This pin is the knee of a toggle that closes a circuit breaker's contacts. Measured from the middle plane, it carries a cam roller on a drawn-cup needle bearing, 10 mm bore and 12 mm wide, which has no inner ring. On each side follow two 4 mm links with 10 mm holes: one from 6.3 to 10.3 mm, the other from 10.6 to 14.6 mm.

The cam loads the roller with up to 5 kN in a closing of about 50 ms, and the links swing on the pin at the same time. It must stay in place under shock, yet come out for service. It is greased. One goes into each breaker, 1,000 a year.

The needles run straight on this pin, so it has to be a bearing race as well as a pivot. That calls for a hard, ground surface over a tough core: 16MnCr5, turned, case-hardened and ground to 9.98 mm.

The links' outer faces are 29.2 mm apart. If the outer links took the whole 5 kN, the bending moment at the middle would be 2,500 x (12.6 - 3) = 24,000 N mm. On a 9.98 mm round that is about 245 MPa, which the core carries.

A 14 mm head, 2 mm thick, holds one end. At the other, an 8 mm groove takes a snap-on clip, outside the loaded length. From head to groove there are 30.3 mm: 29.2 mm for the links, 0.6 mm for the radius under the head and half a millimetre of play. The root under the head has that radius because a sharp corner in a hardened pin invites a crack. It needs a length of its own, since the outer link's hole has no chamfer and would ride up on it: with only 29.7 mm from head to groove, 29.1 mm of the pin would be straight, 0.1 mm too little for the links. With 30.3 mm, 29.7 mm are straight, and the play is 29.7 - 29.2 = 0.5 mm.

The part in build123d (millimetres):

```python
"""Knee pin. It lies along z with its head at the bottom; the middle plane of the toggle is z = 14.7."""

import math
from build123d import *

PLAY = 0.2
COUPLER_X = 27
MECH_X = 45
MECH_T = 5
MECH_OUT = MECH_X + MECH_T
LINK_T = 4
GUIDE_LINK_X = 6.3
DRIVE_LINK_X = 10.6
NEEDLE_RUN = 0.02


def outline(*corners):
    """A face through corners (u, v) or (u, v, radius)."""
    points, runs, edges = [Vector(c[0], c[1]) for c in corners], [], []
    for k, (corner, at) in enumerate(zip(corners, points)):
        if len(corner) > 2 and corner[2]:
            back, on = (points[k - 1] - at).normalized(), (points[(k + 1) % len(points)] - at).normalized()
            half = math.radians(back.get_angle(on)) / 2
            reach, crown = corner[2] / math.tan(half), corner[2] / math.sin(half) - corner[2]
            runs.append((at + back * reach, at + (back + on).normalized() * crown, at + on * reach))
        else:
            runs.append((at,))
    if sum(a.cross(b).Z for a, b in zip(points, points[1:] + points[:1])) < 0:
        runs = [run[::-1] for run in runs[::-1]]
    for run, following in zip(runs, runs[1:] + runs[:1]):
        if len(run) == 3:
            edges.append(Edge.make_three_point_arc(*run))
        if (following[0] - run[-1]).length > 1e-6:
            edges.append(Edge.make_line(run[-1], following[0]))
    return Face(Wire(edges))


def spun(*corners, axis=Axis.Z, mode=Mode.ADD):
    """Revolves a profile of (radius, place along the axis[, corner radius])."""
    plane = Plane.XZ if axis == Axis.Z else Plane.XY if axis == Axis.Y else Plane.ZX
    return revolve(plane * outline(*corners), axis, mode=mode)


def turned(start, *steps, bore=0, lead=0.4, axis=Axis.Z):
    """A stepped round: each step is (diameter, where it ends); both ends, and each press seat, have a lead-in."""
    profile, at, sizes = [], start, [d for d, _ in steps]
    for (d, end), before, after in zip(steps, sizes[:1] + sizes, sizes[1:] + sizes[-1:]):
        profile += [(d / 2, at + 0.5 * (0 < d - before < 0.5)), (d / 2, end - 0.5 * (0 < d - after < 0.5))]
        at = end
    first, last = profile[0][0], profile[-1][0]
    if lead:
        profile = [(first - lead, start), (first, start + lead), *profile[1:-1], (last, at - lead), (last - lead, at)]
    return spun((bore / 2, start), *profile, (bore / 2, at), axis=axis)


CLIPS = {3.2: (7, 0.6), 5: (11, 0.7), 6: (12, 0.7), 8: (16, 1), 10: (20, 1.2), 12: (23, 1.3)}


def groove_width(groove):
    return CLIPS[groove][1] + 0.05


def round_shoulder(part, d, z):
    """Fillets the root of a hardened pin's shoulder."""
    fillet(part.edges().filter_by(GeomType.CIRCLE).sort_by_distance((d / 2, 0, z))[0], 0.6)


KNEE_GRIP, GUIDE_GRIP, COUPLER_GRIP, FRAME_GRIP = (2 * x + PLAY for x in (DRIVE_LINK_X + LINK_T, GUIDE_LINK_X + LINK_T, COUPLER_X, MECH_OUT))
d = 10
grip = KNEE_GRIP
tail = 1.5
run = NEEDLE_RUN
head = -0.9  # its inner face: the links have 0.5 of play before they meet the root's radius

end = grip + groove_width(d - 2)
with BuildPart() as part:
    turned(head - 2, (d + 4, head), (d - run, grip), (d - 2, end), (d - run, end + tail))
    round_shoulder(part, d, head)

result = part.part
```
